A motor crank turns a door lever through a connecting part; that part is yours.

Datum: the door shaft's axis, seen in plan. The motor's axis is 120 mm away. Crank and lever each carry a pin 12 mm from their axis, with a 4 mm shoulder 2.5 mm long, and must stay parallel. They swing from 40 to 140 degrees off the line between the axes, always on the same side of it.

Another crank's hub, 15 mm across, stands 38 mm from the datum toward the motor and 0.3 mm to the pins' side of that line. Its underside is level with the faces that the pins stand on, and its 6 mm shaft runs on below. Do not rub on it.

A slipping clutch limits the torque to 2 N m, in both directions. Dry indoor air, and no regreasing. We build 8,000 a year.

At the ends of the swing the force is highest: 2,000/(12 × sin 40°) = 259 N, in push or pull. A flat bar of 2 mm stainless steel carries it and needs no coating in the eyes. It is laser-cut, and the eyes are reamed to 4.03 mm at 120 mm centres. On 2.5 mm shoulders it keeps 0.5 mm of play.

The shape comes from the other crank's hub. A straight bar centred on the pins would pass under it with only a few tenths to spare. So the 5.5 mm wide bar lies to the outer side of the eyes and bows out another 2.5 mm, which leaves about 0.9 mm beside the hub in plan.

The bow puts the bar's middle 3.75 mm off the line of force. Bending adds 96 MPa to 24 MPa of direct stress, 120 in all. Sideways buckling would start near 485 N.

CAD program (FreeCAD, mm):

```python
"""Long link. The origin is the middle of the eye on the lever's pin, not the door shaft's axis; x runs to the crank's pin, y to the outer side."""

import math

import FreeCAD as App
import Part
from FreeCAD import Vector

LINK_T = 2
LINK_L = (47, 120)
PIN_D = 4
LINK_W, LINK_BOW, LINK_RAMP = 5.5, 2.5, 20  # the bar bows round the other crank's hub
LINK_EYE = PIN_D + 0.03
length = LINK_L[1]
bow = LINK_BOW
z = -LINK_T / 2

# where the bar's lower edge runs into the round end
slope = bow / LINK_RAMP
low = PIN_D - LINK_W
a = 1 + slope**2
x0 = (-slope * low + math.sqrt((slope * low) ** 2 - a * (low**2 - PIN_D**2))) / a
y0 = low + slope * x0

back = [(0, PIN_D), (LINK_RAMP, PIN_D + bow), (length - LINK_RAMP, PIN_D + bow), (length, PIN_D)]
front = [(x0, y0), (LINK_RAMP, low + bow), (length - LINK_RAMP, low + bow), (length - x0, y0)]
back = [Vector(x, y, z) for x, y in back]
front = [Vector(x, y, z) for x, y in front]

edges = Part.makePolygon(front).Edges
edges.append(Part.Arc(front[-1], Vector(length + PIN_D, 0, z), back[-1]).toShape())
edges += Part.makePolygon(back[::-1]).Edges
edges.append(Part.Arc(back[0], Vector(-PIN_D, 0, z), front[0]).toShape())
link = Part.Face(Part.Wire(edges)).extrude(Vector(0, 0, LINK_T))

for x in (0, length):
    link = link.cut(Part.makeCylinder(LINK_EYE / 2, LINK_T + 2, Vector(x, 0, z - 1)))

result = link
Part.show(result)
```
